- Frame that sets a robotic mower's cutting height; the floating deck hangs from it.
- Datum: midway between two upright 8 mm rods at y = ±49, at the level of the cam edge; x to the rear. The frame slides 40 mm on the rods and must not jam.
- The cam's edge lifts it at (-26, 0).
- Two links pivot on 5 mm pins at x = -155, heights -6 and +18. Their arms' inner faces are at y = ±41.3. Their rear pins join them to the motor housing at x = -70, at the same heights; all four pins go in from the side.
- The deck rests on it at x = -27, y = ±12, height 16, and may float up until the links stand at 10 degrees. Then the lower link's crossbar must be stopped; its top edge is 37.5 mm behind the pivot and 5.5 mm above it.
- Springs, 10 mm across, push the deck up from (-31, ±31), height 7.
- The motor housing, 79 mm across, passes through at x = -70; its cable leaves forward.
- Deck: 13 N, 38 N in shocks. Overall width under 118 mm.

The weight hangs 70 mm ahead of the rods, so jamming decides the sleeves. They are 46 mm long; the frame sticks only if friction exceeds 46 / (2 x 70) = 0.33, well above greased steel on nylon. Their 8.4 mm bores let it tilt by half a degree at most.

The rest is an open frame round the motor housing. Its side and front walls are 3.2 mm thick and up to 35 mm high, deep in the direction of the load. Lugs inside the front corners take the link pins. A bridge behind the motor has a rounded nub underneath, which rides on the cam, and the deck rests on its top. Load and lift thus meet in one place. Flat webs tie bridge and sleeves together and seat the springs. Two blocks over the lower link end the float.

PA6-GF30 keeps the long frame stiff. The walls taper both ways from the web, where the mould parts; slides form the pin holes, and the sleeves are drilled to size. A notch in front passes the cable.

The model, in CadQuery:

```python
"""Deck carrier.

The origin is on the blade motor's axis, at the level of the blades; the brief's datum lies at (70, 0, 106).
DECK_X and the x of ROD count from the mower's own origin.
"""

import math
import cadquery as cq

WALL = 3
DRAFT, LEAST_DRAFT = math.tan(math.radians(1)), math.tan(math.radians(0.6))
DECK_X = 153
FLOAT = 15
LINK_L = 85
LINK_Y = 41.3
LINK_H = 12
LINK_RIBS = (13.5, 36.5)
PIVOTS = (100, 124)
PIN_D = 5
FLOAT_ANGLE = math.asin(FLOAT / LINK_L)
FRAME_Y, FRAME_LOW, FRAME_WEB, FRAME_TOP, BRIDGE_X, BRIDGE_TOP, NUB_Z = 51.5, 95, 110, 130, 43, 122, 106
ROD = (223, 49)
ROD_D = 8
ROD_PLAY = 0.4
SLEEVE = (102, 148)
DECK_SPRINGS = [(39, 31)]


def prism(x0, x1, y0, y1, *levels):
    """An oblong drawn through levels (z, grown by): draft, chamfers and steps."""
    center = ((x0 + x1) / 2, (y0 + y1) / 2)
    sections = [
        cq.Workplane("XY", origin=(*center, z)).rect(x1 - x0 + 2 * grow, y1 - y0 + 2 * grow).val()
        for z, grow in levels
    ]
    return cq.Workplane(obj=cq.Solid.makeLoft(sections, True))


def tapered(x0, x1, y0, y1, z0, z1, draft=DRAFT):
    """An oblong that has its size at z0 and narrows toward z1."""
    return prism(x0, x1, y0, y1, (z0, 0), (z1, -abs(z1 - z0) * draft))


def frame_wall(x0, x1, y0, y1, low, high):
    """A wall of the carrier, drafted both ways from its web."""
    return prism(
        x0, x1, y0, y1,
        (low, (low - FRAME_WEB) * LEAST_DRAFT),
        (FRAME_WEB, 0),
        (high, (FRAME_WEB - high) * LEAST_DRAFT),
    )


def peg(at, d, z0, z1, draft=DRAFT):
    """A round that has diameter d at z0 and narrows toward z1."""
    end = d / 2 - abs(z1 - z0) * draft
    return (
        cq.Workplane("XZ", origin=(at[0], at[1], 0))
        .polyline([(0, z0), (d / 2, z0), (end, z1), (0, z1)])
        .close()
        .revolve(360, (0, 0, 0), (0, 1, 0))
    )


def bore(at, d, z0, z1):
    return peg(at, d, z0, z1, 0)


def rib(a, b, z0, z1, root=2):
    """A rib from a to b that stands on z0 and thins toward z1."""
    length, angle = math.dist(a, b), math.degrees(math.atan2(b[1] - a[1], b[0] - a[0]))
    return (
        tapered(0, length, -root / 2, root / 2, z0, z1, LEAST_DRAFT)
        .rotate((0, 0, 0), (0, 0, 1), angle)
        .translate((a[0], a[1], 0))
    )


def make_carrier():
    """The frame that the cam lifts. It carries the links in front, and the deck rests on its bridge."""
    front, rod_x, lug_y, (spring_x, spring_y) = -LINK_L - 11, ROD[0] - DECK_X, LINK_Y - 2.3, DECK_SPRINGS[0]
    stop = PIVOTS[0] + (LINK_RIBS[1] + 1) * math.sin(FLOAT_ANGLE) + (LINK_H / 2 - 0.5) * math.cos(FLOAT_ANGLE)

    carrier = frame_wall(front - 1.6, front + 1.6, -FRAME_Y, FRAME_Y, FRAME_LOW, FRAME_TOP)
    carrier = carrier.cut(tapered(front - 3, front + 3, -5, 5, FRAME_WEB, FRAME_TOP + 1, -3 * DRAFT))  # notch for the motor's cable
    carrier = carrier.union(tapered(BRIDGE_X - 2, BRIDGE_X + 2, -21, 21, FRAME_WEB, BRIDGE_TOP))
    nub = (
        cq.Workplane("YZ", origin=(BRIDGE_X - 1.5, 0, 0))
        .polyline([(-2.4, FRAME_WEB + 1), (-2, NUB_Z), (2, NUB_Z), (2.4, FRAME_WEB + 1)])
        .close()
        .extrude(3.4)
        .edges("|X")
        .edges("<Z")
        .fillet(1.8)
    )
    carrier = carrier.union(nub)  # rides on the cam

    for side in (-1, 1):
        wall_y, link_y = side * FRAME_Y, side * lug_y
        rod, spring = (rod_x, side * ROD[1]), (spring_x, side * spring_y)

        below_deck = cq.Workplane("XY", origin=(BRIDGE_X + 4, 0, 80)).box(
            rod_x + 5 - BRIDGE_X, 140, SLEEVE[0] - 80, centered=(False, True, False)
        )
        wall = frame_wall(front - 1.8, rod_x, wall_y - 1.6, wall_y + 1.6, FRAME_LOW, FRAME_TOP)
        carrier = carrier.union(wall.cut(below_deck))
        carrier = carrier.union(
            frame_wall(front, 7 - LINK_L, link_y - 2.1, link_y + 2.1, FRAME_LOW - 1, FRAME_TOP + 0.5)
        )
        carrier = carrier.union(
            tapered(-LINK_L, LINK_RIBS[1] + 2 - LINK_L, link_y - 1.8, link_y + 1.8, stop, PIVOTS[1] - 4)
        )  # ends the float

        corner = (spring_x - 7.5, side * (spring_y - 3))
        web = (
            cq.Workplane("XY", origin=(0, 0, FRAME_WEB))
            .polyline([
                corner,
                (BRIDGE_X - 1, side * 17),
                (BRIDGE_X + 1.5, side * 17),
                (rod_x - 14, side * 30),
                (rod_x, side * (ROD[1] - 5)),
                (rod_x, wall_y),
                (spring_x - 7.5, wall_y),
            ])
            .close()
            .extrude(WALL)
            .edges("|Z")
            .edges(cq.selectors.NearestToPointSelector((*corner, FRAME_WEB + WALL / 2)))
            .fillet(2)
        )
        carrier = carrier.union(web)
        carrier = carrier.union(
            rib((BRIDGE_X, side * 19.5), (rod_x - 2, side * (ROD[1] - 5)), FRAME_WEB + 1, BRIDGE_TOP - 1, 2.8)
        )
        carrier = carrier.union(peg(spring, 8.3, FRAME_WEB + 1, FRAME_WEB + 7))
        for z in SLEEVE:
            carrier = carrier.union(peg(rod, ROD_D + 7, FRAME_WEB, z, LEAST_DRAFT))
        carrier = carrier.cut(bore(rod, ROD_D + ROD_PLAY, SLEEVE[0] - 1, SLEEVE[1] + 1))
        carrier = carrier.cut(peg(spring, 4.3, FRAME_WEB - 1, FRAME_WEB + 5))

        for x in (-LINK_L, 0):  # notches for the pins
            for z, way in zip(PIVOTS, (1, -1)):
                carrier = carrier.cut(
                    tapered(x - 5, x + 5, wall_y - 3, wall_y + 3, z + way * 4.8, z - way * 8, -3 * DRAFT)
                )

    pins = (
        cq.Workplane("XZ", origin=(-LINK_L, 0, 0))
        .pushPoints([(0, z) for z in PIVOTS])
        .circle((PIN_D + 0.1) / 2)
        .extrude(45, both=True)
    )
    return carrier.cut(pins)


result = make_carrier()
```
